Nested sliding boxes cover the table ways of a boring mill. When they close, they need room beyond the saddle's end, where two rails carry them on for 690 mm. Design the trough that keeps chips away from these rails from below and from both sides. We need 40 a year.

Measure from the saddle's end face, the middle plane and the rails' top:

- Rails: 370 to 450 to each side, 50 deep.
- Flange at the saddle: the first 15 of the length, ±532 wide, from 80 to 287 below, its corners rounded to 8. The trough hangs from it alone.
- End plate: at 690.
- Skirts of the smallest box: inner faces at ±538, ending 25 below.
- Back panels of the boxes: they hang inside, out to ±525 and down to 65 below.

The trough must fit round the flange and the hanging panels, yet pass inside the skirts. That leaves a band from 532 to 538 for each wall.

It is a U of 5 mm S235, laser cut and folded twice, so its floor has no seam and 40 a year need no dies. At the floor the outer faces lie at ±537, and the inner faces at ±532 meet the flange's edges. Upright walls would leave only 1 mm to the skirts, and half a degree at a fold moves a wall's top by 2.3 mm. The walls therefore lean in by 2.5 mm at the top, which leaves 3.5 mm to the skirts and 4.5 mm to the panels. The drawing allows a lean of 0 to 5 mm, and never out, so at least 1 mm remains to the skirts and 2 mm to the panels. Only the flange needs the full ±532, and at its upper edge the walls stand 2 mm too far in, or up to 4 mm at the limit. They are sprung out to the flange's edges before they are welded to it.

The walls end 20 mm below the rails' top, so the skirts lap them by 5 mm. The floor's upper face lies at the flange's lower edge. A weld can therefore run along three sides.

The trough weighs about 43 kg. Hanging from the flange, it bends itself with 425 N x 0.345 m = 147 N m. Over a section 272 mm high that is below 1 N/mm², so it has no ribs.

The part in CadQuery (millimetres):

```python
"""Carrier trough. Lengthens the saddle, so that the closed covers have room beyond the table's travel.

It is drawn in its place on the machine: x runs from the table's middle and z up from the bed's underside.
The saddle's end face lies at x = -2330, with the trough toward -x, and the rails' top at z = 720.
"""

import cadquery as cq

SADDLE_HALF = 2330
CARRIER_END = 3030
CARRIER_HALF = 537
CARRIER_Z = (428, 700)
CARRIER_END_T = 10
# How far each wall's top leans in. The drawing allows 0 to 5, and never out, as the skirts pass close outside.
# At the flange the walls are sprung out to its edges before they are welded.
WALL_LEAN = 2.5


def length(span):
    return span[1] - span[0]


def rounded_block(span, half, height, radius, slope):
    """A block along x with its two lower long edges rounded. Its sides lean in by slope for each mm of height."""
    top = half - slope * length(height)
    return (
        cq.Workplane("YZ", origin=(span[0], 0, 0))
        .polyline([(-half, height[0]), (half, height[0]), (top, height[1]), (-top, height[1])])
        .close()
        .extrude(length(span))
        .edges("|X and <Z")
        .fillet(radius)
    )


def channel(span, half, height, t, lean):
    """A sheet channel, open at the top, with bends of inside radius t. Its walls lean in by lean at the top."""
    slope = lean / length(height)
    outside = rounded_block(span, half, height, 2 * t, slope)
    inside = rounded_block(span, half - t - slope * t, (height[0] + t, height[1]), t, slope)
    return outside.cut(inside)


trough = channel((CARRIER_END_T - CARRIER_END, -SADDLE_HALF), CARRIER_HALF, CARRIER_Z, 5, WALL_LEAN)

result = trough
```
